Three of these hold a fast picking robot under a steel ceiling frame. Any give in them shows at the tool.

Datum: centre of the foot, z = 0 on the robot's base.
- Base: locating bore Ø20, 6 mm deep; four M10 screws at (±18, ±18), on washers of Ø16.6.
- Ceiling face at z = 175; four M12 screws come down from it at (±18, ±18).
- The M10 screws, up to 80 mm long with their heads, go in after the part stands on the base and are tightened from above with a straight 8 mm hexagon key.
- A sheet lid on the base leaves an opening of Ø70 round the foot.
- Load on each: 300 N of weight, ±500 N along z and 70 N sideways, reversing several times a second. Each M10 clamps with 25 kN.
- Dry hall; 450 a year.

Stiffness decides this part, so it is steel: C45 has three times aluminium's modulus. It is round with all its holes parallel to the axis, which makes it a turned spool with drilled ends.

The shank is 30 mm thick. The washers reach in to 25.5 − 8.3 = 17.2 mm from the axis, so a radius of 15 with a 1.5 mm root fillet is close to the most that fits. Above z = 120 it widens to 36 mm, still clear of the key. The screws enter sideways between foot and head, 149 mm apart.

The head is 14 mm thick and threaded M12 right through. Its threads stand straight above the lower screws and let the 8 mm key pass, so one hole pattern serves both ends.

The foot is 12 mm thick and 68 across. Four times 25 kN press on it with about 35 MPa. A spigot 5 mm long centres it in the base.

The part in OpenSCAD (millimetres):

```openscad
// Hanger.

$fn = 180;

CLEARANCE_M10 = 11;
LEAD_IN = 0.5;
PILOT_PLAY = 0.04;
BRACKET_SCREWS = [-97, -61, 61, 97];  // along a bracket under the robot's base; the last two, 61 and 97, come down through the hanger's foot
HANGER_D = 30;
HANGER_FILLET = 1.5;
HANGER_EDGE = 0.4;
HANGER_L = 175;  // short, so the axis 4 motor stands up between the ceiling's beams
HANGER_CONE_Z = 120;
HANGER_CONE_D = 36;
HANGER_FLANGE_D = 68;
HANGER_FOOT = 12;
HANGER_HEAD = 14;  // four M12 from the ceiling go into the head
HANGER_PILOT_D = 20;
HANGER_PILOT = 5;
SIDES = [-1, 1];

MOUNT_GRID = BRACKET_SCREWS[3] - BRACKET_SCREWS[2];
HANGER_HOLES = [for (sy = SIDES, sx = SIDES) [sx * MOUNT_GRID / 2, sy * MOUNT_GRID / 2]];

eps = 0.01;


function arc(centre, r, from, to, steps = 24) =
    [for (i = [0:steps]) let (a = from + (to - from) * i / steps) centre + r * [cos(a), sin(a)]];


// A hole down from z = 0.
module bore(d, depth) {
    translate([0, 0, -depth - eps])
        cylinder(d = d, h = depth + 2 * eps);
}


// Half the section, radius along x; y = 0 lies on the base.
module hanger_profile() {
    c = LEAD_IN;
    e = HANGER_EDGE;
    r = HANGER_FILLET;
    pilot = (HANGER_PILOT_D - PILOT_PLAY) / 2;
    flange = HANGER_FLANGE_D / 2;
    head = HANGER_L - HANGER_HEAD;
    tilt = atan((HANGER_CONE_D - HANGER_D) / 2 / (head - HANGER_CONE_Z));  // of the cone's side from the axis

    polygon(concat(
        [[0, -HANGER_PILOT], [pilot - c, -HANGER_PILOT], [pilot, c - HANGER_PILOT], [pilot, 0]],
        [[flange - e, 0], [flange, e], [flange, HANGER_FOOT - e], [flange - e, HANGER_FOOT]],
        arc([HANGER_D / 2 + r, HANGER_FOOT + r], r, 270, 180),
        [[HANGER_D / 2, HANGER_CONE_Z]],
        arc([HANGER_CONE_D / 2 + r * tan(45 - tilt / 2), head - r], r, 180 - tilt, 90),
        [[flange - e, head], [flange, head + e], [flange, HANGER_L - e], [flange - e, HANGER_L]],
        [[0, HANGER_L]]
    ));
}


// A steel spool over the bracket's outer end. A straight key reaches the foot's screws through the threads in the head.
// With it, 210 N at the platform move the tool 0.1 mm in the middle and 0.2 to 0.35 at a radius of 350, and the frame sways at 40 Hz.
module hanger() {
    difference() {
        rotate_extrude() hanger_profile();
        for (p = HANGER_HOLES) {
            translate([p.x, p.y, HANGER_FOOT]) bore(CLEARANCE_M10, HANGER_FOOT);
            translate([p.x, p.y, HANGER_L]) bore(12, HANGER_HEAD);
        }
    }
}


hanger();
```
